- The rounded fingertip of a robot hand, worn by the metal end link.
- Datum: the end joint's axis; y toward the tip, z toward the pad, x across.
- End link: a round tongue of 9.5 mm radius, 14 mm wide, then a post 14 × 10 mm up to y 30, with an M2 thread in its back at y 24.
- Between y 11 and 18 the post is a pair of thin beams that measure pad force. Nothing may touch it there. A strain gauge and its flexible circuit lie on the post's back, up to 0.5 mm high.
- Middle link: its two arms reach x ±10.3 round the joint. Its cover ends 10.5 mm from the axis outside these arms. Between them, above and behind the joint, link and cover stay 11.4 mm from the axis, except at the 1.6 mm fillets that join the arms' inner faces, at x ±7.9, to the link.
- A coupling link, 1.5 mm thick at x 1.3 to 2.8, moves through the top of the joint.
- Carries a bonded rubber pad and, on the −x side, a flat plate 0.5 mm thick.
- Load: 10 N on the pad at y 29.5.
- Dry room. 80 a year.

All pad force has to reach the link beyond its measuring beams. The shell therefore grips the post only from y 19.5 to 30, and stands at least 0.6 mm clear of it before that. The 10 N pushes the shell's 2 mm floor away from the post. One M2 screw from the back clamps that floor, and holds it with about 22 N.

The tip is 26 mm wide and ends 40 mm from the joint. Its cheeks are rounded to 10 mm, which leaves 0.5 mm to the middle link's cover, and their inner faces clear that link's arms by 0.6 mm.

A hood of 10.9 mm radius covers the tongue with a 0.5 mm gap. A 2.4 mm slot in it lets the coupling link through. Powder printing holds about ±0.3 mm, so with a gap of only 0.2 mm the hood could touch the tongue and carry pad force past the beams. The hood's two outer side edges have a 0.5 mm chamfer: left square, they would pass the fillets of the middle link's arms by only 0.25 mm at full bend. With it, the hood clears the middle link by 0.5 mm too.

A closed, sculpted tip with a socket and hood inside suits PA12 powder printing. Recesses up to 0.7 mm deep locate the pad and the plate that are bonded on.

The model, in FreeCAD:

```python
"""Tip shell."""

import math
import FreeCAD as App
import Part
from FreeCAD import Vector

CLEARANCE = {1.6: 1.8, 2: 2.2, 2.5: 2.7, 3: 3.4, 6: 6.6}
CAP_HEAD = {1.6: (3, 1.5), 2: (3.8, 1.5), 2.5: (4.5, 2)}  # ISO 4762: head, key
PAN_HEAD = {1.6: (3.2, 1.3), 2: (4, 1.6), 2.2: (4.2, 1.8)}  # ISO 7045 and 7049: head, height
END_BEAM_Y = (11, 18)
TONGUE_HALF, TONGUE_R, POST_HALF_HEIGHT, POST_END, TIP_SCREW_Y = 7, 9.5, 5, 30, 24
COUPLER_X = 1.3
COUPLER_THICK = 1.5
END_SLOT_X = (COUPLER_X - 0.25, COUPLER_X + COUPLER_THICK + 0.25)
TIP_CHEEK_R = 10
TIP_CHEEK_INSIDE = 10.9
TIP_START = 10.2
TIP_HOOD_R = 10.9
TIP_HOOD_END = -2
TIP_WINDOW_Y = 3.6
TIP_SEAM_X = -1.5
PAD_SUNK = 0.7
PAD_PLAY = 0.15
TIP_PAD_EDGE = ((11.8, 7.5), (26, 6), (36, 2), (43, -4))
TIP_ARCH_R, TIP_ARCH_Y = 30, 14
TIP_INLAY = (-1, 25, 12)
TIP_INLAY_X, TIP_INLAY_Z = 12.3, -2
SEAM = 0.3
TIP_ROWS = [(y, -w, w, z0, z1, 0, -1, k, k, 1.0, 1.0) for y, w, z0, z1, k in (
    (-11, 13, -10.6, 11, 0.95), (2, 13, -10.6, 11, 0.95), (12, 13, -10.6, 11, 0.85), (24, 12.9, -10.2, 10.4, 0.82),
    (32, 12, -9.6, 9, 0.8), (36.5, 9.6, -8, 6.6, 0.8), (39, 6.4, -5.8, 3.6, 0.8), (40, 3.4, -3.4, 1.2, 0.8))]


def slab(x, y, z):
    """A box between two values of x, y and z."""
    return Part.makeBox(abs(x[1] - x[0]), abs(y[1] - y[0]), abs(z[1] - z[0]), Vector(min(x), min(y), min(z)))


def rod(at, way, d, length):
    return Part.makeCylinder(d / 2, length, Vector(*at), Vector(*way))


def barrel(y, r, x):
    """A cylinder about the joint axis at y, between two values of x."""
    cylinder = Part.makeCylinder(r, abs(x[1] - x[0]))
    cylinder.Placement = App.Placement(Vector(min(x), y, 0), App.Rotation(Vector(1, 1, 1), 120))  # z to x, x to y
    return cylinder


def head_room(d):
    return max(CAP_HEAD.get(d, (0,))[0], PAN_HEAD.get(d, (0,))[0]) + 0.4


def counterbored(seat, way, d, depth, above=30):
    """A clearance hole from the head's seat onward, and room for the head above the seat."""
    back = [-v for v in way]
    return rod(seat, way, CLEARANCE.get(d, d + 0.3), depth).fuse(rod(seat, back, head_room(d), above))


def even(rows, count):
    """Rows at even steps, on curves that pass through the given ones and never overshoot them."""
    steps = [math.hypot(b[0] - a[0], max(abs(v - u) for u, v in zip(a[1:5], b[1:5]))) for a, b in zip(rows, rows[1:])]
    rates = [[(v - u) / h for u, v in zip(a, b)] for a, b, h in zip(rows, rows[1:], steps)]
    slopes = [rates[0], *([2 * p * q / (p + q) if p * q > 0 else 0 for p, q in zip(a, b)] for a, b in zip(rates, rates[1:])), rates[-1]]
    out = []
    for i in range(count):
        s, k = i * sum(steps) / (count - 1), 0
        while k < len(steps) - 1 and s > steps[k]:
            s, k = s - steps[k], k + 1
        t, h = s / steps[k], steps[k]
        out.append([(1 + 2 * t) * (1 - t) ** 2 * a + t * (1 - t) ** 2 * h * p + t * t * (3 - 2 * t) * b + t * t * (t - 1) * h * q
                    for a, b, p, q in zip(rows[k], rows[k + 1], slopes[k], slopes[k + 1])])
    return out


def sculpted(rows, inset=0.0, count=18, closed=(0, 0)):
    """A smooth body along y through rows of four curved corners; with inset, the body that much under its skin. closed: which ends move in too."""
    rows, wires = even(rows, count), []
    for i, (y, x0, x1, z0, z1, crown, mid, *full) in enumerate(rows):
        a, b = rows[max(i - 1, 0)], rows[min(i + 1, count - 1)]
        leans = [math.atan2(b[j] - a[j], b[0] - a[0]) * way for j, way in zip(range(1, 5), (-1, 1, -1, 1))]
        along = sum(leans) / 4 if closed[i > count / 2] else 0
        x0, x1, z0, z1 = (v + way * inset * math.cos(lean) * (1 if along else 1 + math.tan(lean) ** 2 / 2) for v, way, lean in zip((x0, x1, z0, z1), (1, -1, 1, -1), leans))
        y += inset * math.sin(along)
        ends = [(x0, mid), (crown, z1), (x1, mid), (crown, z0)]
        edges = []
        for p, q, corner, k in zip(ends, ends[1:] + ends[:1], ((x0, z1), (x1, z1), (x1, z0), (x0, z0)), full):
            p, q, corner = (Vector(u, y, v) for u, v in (p, q, corner))
            curve = Part.BezierCurve()
            curve.setPoles([p, p + (corner - p) * k, q + (corner - q) * k, q])
            edges.append(curve.toShape())
        wires.append(Part.Wire(edges))
    return Part.makeLoft(wires, True, False, False, 8)


def tip_skin(inset=0.0):
    return sculpted(TIP_ROWS, inset, 20, closed=(0, 1))


def tip_pad_field(play=0.0):
    """The room over the fingertip that its pad takes."""
    edge = [Vector(-16, y - play * (i == 0), z - play) for i, (y, z) in enumerate(TIP_PAD_EDGE)]
    spline = Part.BSplineCurve()
    spline.interpolate(edge)
    rest = Part.makePolygon([edge[-1], Vector(-16, edge[-1].y, 15), Vector(-16, edge[0].y, 15), edge[0]])
    side_view = Part.Face(Part.Wire([spline.toShape()] + rest.Edges))
    return side_view.extrude(Vector(32, 0, 0)).cut(rod((0, TIP_ARCH_Y - TIP_ARCH_R, 0), (0, 0, 1), 2 * (TIP_ARCH_R - play), 20))


def tip_inlay(play=0.0):
    start, end, height = TIP_INLAY
    half = height / 2 + play
    inlay = slab((-TIP_INLAY_X - 2, -TIP_INLAY_X), (start - play, end + play), (TIP_INLAY_Z - half, TIP_INLAY_Z + half))
    middle = (start + end) / 2
    inlay = inlay.makeFillet(1.2, [e for e in inlay.Edges if e.BoundBox.XLength > 1 and e.CenterOfMass.y < middle])
    return inlay.makeFillet(2.5, [e for e in inlay.Edges if e.BoundBox.XLength > 1 and e.CenterOfMass.y > middle])


side_view = Part.Face(Part.makePolygon([Vector(-20, y, z) for y, z in (
    (0, -TIP_CHEEK_R + 0.1), (9, -12), (45, -12), (45, 12), (TIP_START + 1, 12), (TIP_START + 1, 10.3), (0, TIP_CHEEK_R - 0.1),
    (0, -TIP_CHEEK_R + 0.1))]))
envelope = barrel(0, TIP_CHEEK_R, (-20, 20)).fuse(side_view.extrude(Vector(40, 0, 0))).removeSplitter()
shell = tip_skin().common(envelope)
shell = shell.cut(slab((-TIP_CHEEK_INSIDE, TIP_CHEEK_INSIDE), (-12, TIP_START), (-15, 15)))

# over the end joint, with a seam, and a window for the coupling link
inside, across = TONGUE_R + 0.5, (-TONGUE_HALF - 0.2, TONGUE_HALF + 0.2)  # printing errors of 0.3 leave this gap open
hood = barrel(0, TIP_HOOD_R, across)
hood = hood.makeChamfer(0.5, [e for e in hood.Edges if isinstance(e.Curve, Part.Circle)])  # passes the fillets of the middle link's arms
hood = hood.fuse(slab(across, (0, TIP_START + 0.1), (0, POST_HALF_HEIGHT + 2.3))).removeSplitter()
hood = hood.common(slab(across, (TIP_HOOD_END, 12), (POST_HALF_HEIGHT + 0.8, 12)))
hood = hood.cut(barrel(0, inside, (-20, 20)))
hood = hood.cut(slab((-20, 20), (-12, 0), (0, inside)))
hood = hood.cut(slab((END_SLOT_X[0] - 0.2, END_SLOT_X[1] + 0.2), (-12, TIP_WINDOW_Y), (0, 12)))
seam = barrel(0, TIP_HOOD_R + 0.1, (TIP_SEAM_X - SEAM, TIP_SEAM_X + SEAM)).cut(barrel(0, TIP_HOOD_R - 0.2, (-20, 20)))
hood = hood.cut(seam.common(slab((-20, 20), (-12, 7.5), (0, 12))))

shell = shell.fuse(hood).removeSplitter()
shell = shell.cut(slab((-TONGUE_HALF - 0.2, TONGUE_HALF + 0.2), (0, POST_END), (-POST_HALF_HEIGHT, POST_HALF_HEIGHT + 0.3)))  # socket for the end link's post
shell = shell.cut(slab((-TONGUE_HALF - 0.6, TONGUE_HALF + 0.6), (0, END_BEAM_Y[1] + 1.5), (-POST_HALF_HEIGHT - 1.4, POST_HALF_HEIGHT + 0.8)))  # stands clear of the measuring beams
shell = shell.cut(tip_pad_field(PAD_PLAY).cut(tip_skin(PAD_SUNK)))
shell = shell.cut(tip_inlay(PAD_PLAY))
shell = shell.cut(counterbored((0, TIP_SCREW_Y, -POST_HALF_HEIGHT - 2), (0, 0, 1), 2, 3))

result = shell.removeSplitter()
Part.show(result)
```
